This part closes the underside of a 3.5 kg round robot vacuum mop. Datum: floor under the body's centre; x left, y aft, z up, in mm.
- Chassis: underside z 20, with 2.9 screws at (±64, −91), (96, −72), (78, −111), (−127, −46), (±149, 27), (137.5, −13), (±106, 102), (26, 152).
- Tyres: 70 across, x ±105 to ±126, axle y 10, gearbox ends 29 across to x ±140; all drop 25 and move 8 aft.
- Caster: 44.4 across at (0, −110).
- Side brush shaft: (−105, −73).
- Suction guard: x ±92, y −44 to 21. Its brush head hinges on pins 4.4 across at (±28, −58.5), z 16.5, in saddles open below. Lugs at (±64, 24), underside z 18.5, come to rest on this shell when the head has sunk 3.5 degrees.
- Battery: 205 g, 135 × 19.2 at (0, −73), underside z 14, in a bay open below; foam on this shell holds it up.
- Charging pads: 19 square at (±41, −96), faces z 7.
- Mop hooks: (±100, 59), (±97, 115), ledges z 16. Water drips through at (58, 95).
- Valve access: (40, 40).
- Floor sensors: four at radius 148, front, 12 and 59.5 degrees ahead of straight left and right.
- Bumper: inner radius 154.5 from z 16.8, moves 4 aft.
- Rear wall: radius 165 from z 16.6, with a tongue at radius 161.2 to 162.8 that reaches down to z 14.8 inside this shell's rim.
- Slides over 15 mm sills.
- 100,000 a year.

The shell is a wide, shallow tray with many openings, so I mould it in ABS with 2 mm walls. Its flat underside lies at z 10.

In front, a ramp rises from z 10 at radius 124 to z 17 at radius 146, about 18 degrees. A 15 mm sill meets the slope and lifts the robot. The edge also stays clear of the bumper as it moves back. Behind, the shell runs out to the full 165 mm.

Each wheel slot is 78.5 mm long, because a dropped tyre passes the floor at nearly its full diameter. Collars round the slots and the caster well rise to the chassis and keep dirt out of the body. Behind each gearbox end the chassis opening runs back to y 38.5, so the notch's rear edge lies at y 38 and the collar's top reaches 39.6, which covers the opening's edge by 1.1 mm. With the notch's edge at y 36 the top would end at 37.6 and leave a slit 0.9 mm wide and about 10 mm long on each side.

The screws sit in deep wells with seats at z 18, so only 2 mm is clamped and short screws will do. Sloped bezels carry the charging pads down to z 7. The mop's slots end in ledges at z 16, and a small hatch opening lies under the water valve.

CAD program (build123d, mm):

```python
"""Bottom shell."""

import functools
from math import cos, radians, sin, tan
from build123d import *

RADIUS, WALL, DRAFT = 165, 2, 0.6
BELLY = 10
FLOOR = 20
RAMP_R = 124
NOSE_R = 146
NOSE_Z = 17
STEP_Y = 11.5  # behind this the bottom shell runs out to the full radius
SEAM_LOW = 16.6
CLEAR = 3.3
WELL_SEAT, WIDE_WELL, POCKET_WELL, POCKET_ANGLE = 18, (96, -72), (78, -111), 33
WELLS = [(-64, -91), (64, -91), WIDE_WELL, (-127, -46), (-149, 27), (149, 27), (137.5, -13), (-106, 102), (106, 102), (26, 152)]
PAD_AT, PAD_SIZE, PAD_Z, PAD_T, PAD_LEG = [(41, -96), (-41, -96)], 19, 7, 0.5, (4, 3.5)  # legs: width, and length folded over inside
HATCH = (20, 48, 30, 45)
CLIFF_R = 148
CLIFFS = [(-12, 180), (-59.5, 0), (-120.5, 180), (-168, 0)]
SLOT, NOTCH = (102, 129, -24, 54.5), (120, 141, -6.5, 38)  # the notch's collar must reach past the chassis opening, which ends at y 38.5
CASTER_AT = (0, -110)
CASTER_WELL = 50
BRUSH_AT = (-105, -73)
HEAD_PIVOT = (-58.5, 16.5)
HEAD_ARM_X = 22
SINK = 3.5
LUG_Z = 18.5
LUG_STOP_Y = 24.7
GUARD = (-92, 92, -44, 21)
LUG_X = 64
DRIP_AT = (58, 95)
CLIP_X = 100
REAR_HOOKS = [(97, 114), (-97, 114)]
HOOK_LEDGE = 16


def polar(r, angle, centre=(0, 0)):
    return centre[0] + r * cos(radians(angle)), centre[1] + r * sin(radians(angle))


def rect(x0, x1, y0, y1, r=0, grow=0):
    with BuildSketch() as s:
        with Locations(((x0 + x1) / 2, (y0 + y1) / 2)):
            size = (x1 - x0 + 2 * grow, y1 - y0 + 2 * grow)
            RectangleRounded(*size, r + grow) if r else Rectangle(*size)
    return s.sketch


def discs(d, *centres):
    with BuildSketch() as s:
        with Locations(*(centres or [(0, 0)])):
            Circle(d / 2)
    return s.sketch


def outline(*corners):
    """A polygon; a third number rounds that corner."""
    if sum(a[0] * b[1] - a[1] * b[0] for a, b in zip(corners, corners[1:] + corners[:1])) < 0:
        corners = corners[::-1]
    with BuildSketch() as s:
        Polygon(*[c[:2] for c in corners], align=None)
        for x, y, r in (c for c in corners if len(c) == 3):
            fillet(s.vertices().sort_by_distance((x, y, 0))[0], r)
    return s.sketch


def sector(r0, r1, a0, a1):
    with BuildSketch() as s:
        with BuildLine():
            for r in (r0, r1):
                ThreePointArc(polar(r, a0), polar(r, (a0 + a1) / 2), polar(r, a1))
            for a in (a0, a1):
                Line(polar(r0, a), polar(r1, a))
        make_face()
    return s.sketch


def both(sketch):
    """A sketch of the left side, and its mirror image."""
    return [sketch, sketch.mirror(Plane.YZ)]


def drafted(sketch, z0, z1, draft=DRAFT, on=Plane.XY):
    """The sketch, or each of a list, drawn from z0 to z1 and narrowing by the draft as it goes."""
    solids = []
    for face in (f for s in (sketch if isinstance(sketch, list) else [sketch]) for f in s.faces()):
        solid = Solid.extrude(face.moved(Location((0, 0, z0))), (0, 0, z1 - z0))
        if draft:
            sides = [f for f in solid.faces() if abs(f.normal_at().Z) < 0.5]
            solid = solid.draft(sides, Plane(origin=(0, 0, z0), z_dir=(0, 0, z1 - z0)), draft)
        solids.append(solid.moved(on.location))
    return solids


def pad(*how, **more):
    add(drafted(*how, **more))


def pocket(*how, **more):
    add(drafted(*how, **more), mode=Mode.SUBTRACT)


def turned(profile, start=0, sweep=360, at=(0, 0)):
    """A profile of (radius, height) corners swept about an upright axis."""
    face = (Plane.XZ * outline(*profile)).face()
    return Solid.revolve(face, sweep, Axis.Z).rotate(Axis.Z, start).translate((*at, 0))


ALONG_X = Plane.YZ
LUG_STOP_Z = HEAD_PIVOT[1] + (LUG_Z - HEAD_PIVOT[1]) / cos(radians(SINK)) - (LUG_STOP_Y - HEAD_PIVOT[0]) * tan(radians(SINK))


def at_cliffs(sketch):
    return [Rot(0, 0, a) * Pos(CLIFF_R, 0) * sketch for a, _ in CLIFFS]


def mop_hook_slots(grow=0):
    return both(rect(CLIP_X - 5.8, CLIP_X + 5.8, 58.4, 61.4, grow=grow)) + [rect(x - 6.3, x + 6.3, y - 1.3, y + 1.75, grow=grow) for x, y in REAR_HOOKS]


@functools.cache
def make_bottom_shell():
    inside = BELLY + WALL
    nose = [(RAMP_R - 1, BELLY), (RAMP_R, BELLY), (NOSE_R, NOSE_Z), (NOSE_R, NOSE_Z + WALL), (RAMP_R - 0.3, inside), (RAMP_R - 1, inside)]
    tail = [(RAMP_R - 1, BELLY), (RAMP_R, BELLY), (RADIUS - 0.1, 12.6, 3), (RADIUS, SEAM_LOW - 0.2), (RADIUS - WALL + 0.5, SEAM_LOW - 0.2), (RADIUS - WALL, SEAM_LOW - 0.7), (RADIUS - WALL - 0.1, 14.5), (RAMP_R - 0.3, inside), (RAMP_R - 1, inside)]
    dish = [(0, 8), (27.5, 8), (27.5, BELLY - 0.1), (23, 13.6, 3), (19, 12, 3), (15.8, 14.6), (0, 14.6)]
    with BuildPart() as p:
        pad(discs(2 * RAMP_R - 2), BELLY, inside, 0)
        add(turned(nose, 90).split(Plane.XZ.offset(-STEP_Y)))
        add(turned(tail, -90).split(Plane.XZ.offset(-STEP_Y), Keep.BOTTOM))
        pad(both(rect(140, 161, STEP_Y, STEP_Y + 1.8)), 13, 17.4, 0)
        skin = turned([(0, inside - 1), (RAMP_R, inside - 1), (NOSE_R, NOSE_Z + 1), (NOSE_R, FLOOR), (0, FLOOR)]).split(Plane.XZ.offset(-STEP_Y))
        skin += turned([(0, inside - 1), (RAMP_R, inside - 1), (162, 13.5), (162, FLOOR), (0, FLOOR)]).split(Plane.XZ.offset(-STEP_Y), Keep.BOTTOM)
        # Dish for the side brush, with a ridge against hair
        add(turned([(0, 10.8), (29.5, 10.8), (29.5, 11.5), (24, 16), (0, 16.6)], at=BRUSH_AT) & skin & drafted(discs(2 * 141), 0, 30, 0)[0])
        add((turned([(0, 10.8), (28, 10.8), (29.4, 16), (0, 16)], at=BRUSH_AT) & drafted(discs(2 * 135), 16, 10, 10)[0]) - skin)
        add(turned(dish, at=BRUSH_AT), mode=Mode.SUBTRACT)
        pocket(discs(11, BRUSH_AT), 14, 18, 0)
        # Collars round the wheel slots and the caster well
        wheel_slot = rect(*SLOT, 2) + rect(*NOTCH, 1.5)
        collar = rect(*SLOT, 2, grow=1.8) + rect(*NOTCH, 1.5, grow=1.8)
        slant = Pos(*POCKET_WELL) * Rot(0, 0, POCKET_ANGLE)
        risers = both(collar) + both(rect(141.5, 145, 24.5, 29.5)) + [discs(CASTER_WELL + 4, CASTER_AT), discs(12, *WELLS) + discs(14.2, WIDE_WELL), slant * rect(-12.5, 12.5, -7, 7, 3.5)]
        add([s & skin for s in drafted(risers, BELLY, FLOOR + 1, 1)])
        pocket(both(wheel_slot) + [discs(CASTER_WELL, CASTER_AT)], BELLY, FLOOR, 1)
        # Screw wells
        pocket([discs(8.4, *WELLS) + discs(10.6, WIDE_WELL), slant * rect(-10.5, 10.5, -5, 5, 1.5)], BELLY, WELL_SEAT, 1.5)
        pocket(discs(CLEAR, *WELLS, POCKET_WELL), WELL_SEAT, FLOOR, 0)
        pocket(at_cliffs(rect(-5.5, 12, -14.5, 14.5, 3)), BELLY, FLOOR + 1, 0)
        # Opening for the brush head, its two stops, and the ribs that close its pivots
        pocket(rect(GUARD[0] - 0.6, GUARD[1] + 0.6, GUARD[2] - 0.6, GUARD[3] + 1.7, 7.6), BELLY, inside, 0)
        pad(both(rect(LUG_X - 4, LUG_X + 4, LUG_STOP_Y - 1.4, LUG_STOP_Y)), inside, LUG_STOP_Z, 0)
        pad(both(rect(HEAD_ARM_X + 5.5, HEAD_ARM_X + 7, HEAD_PIVOT[0] - 2, HEAD_PIVOT[0] + 2)), inside, HEAD_PIVOT[1] - 2.3)
        pad(rect(-69.4, -68, -80, -64), inside, FLOOR + 4)  # end stop of the battery
        pad(both(rect(45, 114.4, 77, 78.4) + rect(113, 114.4, 66, 92) + rect(74, 75.4, 77, 88)) + [rect(-50, 20, 136, 137.4)], inside, FLOOR - 0.1)  # ribs over the mop
        # Label field, stepped recess over the front of the mop plate, scoop, small marks beside the caster, and reliefs beside the wheels' screws
        pocket(rect(-52, 52, -75.5, -46.5, 3), BELLY, BELLY + 0.5, 0)
        pad(rect(-94, 94, 46.2, 70, 4), inside, inside + 0.7, 0)
        pocket(rect(-93, 93, 46.5, 69, 3), BELLY, BELLY + 0.9, 20)
        pocket(rect(-90, 90, 50.5, 68, 2), BELLY, BELLY + 1.3, 0)
        pocket(sector(116, 123.4, -59.5, -40), BELLY, BELLY + 0.7, 65)
        pocket([discs(3, (29, -115), (-29, -115)), discs(1.6, (27.5, -120), (-27.5, -120))], BELLY, BELLY + 0.8, 0)
        pocket(both(outline((103, 12.5), (103, 23.5), (96, 18, 1.5))), BELLY, BELLY + 0.7, 0)
        # On the ramp: a seam ahead of the caster, and a shallow pocket ahead of the right wheel
        ramp = lambda r, deep: BELLY + deep + (r - RAMP_R) * (NOSE_Z - BELLY) / (NOSE_R - RAMP_R)
        pocket(outline((-130, 5), (-147, 5), (-147, ramp(147, 0.3)), (-130, ramp(130, 0.3))), -0.25, 0.25, 0, ALONG_X)
        add(turned([(128.5, 5), (139, 5), (139, ramp(139, 0.7)), (128.5, ramp(128.5, 0.7))], -168.2, 3.6), mode=Mode.SUBTRACT)
        # Hatch under the water valve
        pad(rect(*HATCH, 1.5, grow=1.3), inside, inside + 1.2, 0)
        pocket(rect(*HATCH, 1.5), BELLY, inside, 0)
        pocket(rect(HATCH[0] + 1.5, HATCH[1] - 1.5, HATCH[2] + 1.2, HATCH[3] - 1.2, 1), inside, inside + 1.2, 0)
        # Bezels of the charging pads
        half = PAD_SIZE / 2
        pad([rect(x - 13, x + 13, y - 13.5, y + 13.5, 3) for x, y in PAD_AT], BELLY, PAD_Z + PAD_T, 42)
        pocket([rect(x - 11, x + 11, y - 11.5, y + 11.5, 3) for x, y in PAD_AT], inside, PAD_Z + PAD_T + WALL, 15)
        pocket([rect(x - PAD_LEG[0] / 2 - 0.15, x + PAD_LEG[0] / 2 + 0.15, y + s * (half + 0.1) - 0.6, y + s * (half + 0.1) + 0.6) for x, y in PAD_AT for s in (1, -1)], PAD_Z, inside, 0)
        # Slots for the mop's hooks, each in a collar, and the collar that the water drips through
        add([s & skin for s in drafted(mop_hook_slots(1.6) + both(rect(CLIP_X - 7, CLIP_X + 7, 55.5, 58)), BELLY, HOOK_LEDGE)])
        pocket(mop_hook_slots(), BELLY, HOOK_LEDGE)
        pad(discs(7.6, DRIP_AT), inside, 18)
        pocket(discs(4.6, DRIP_AT), BELLY, 18)
    return p.part


result = make_bottom_shell()
```
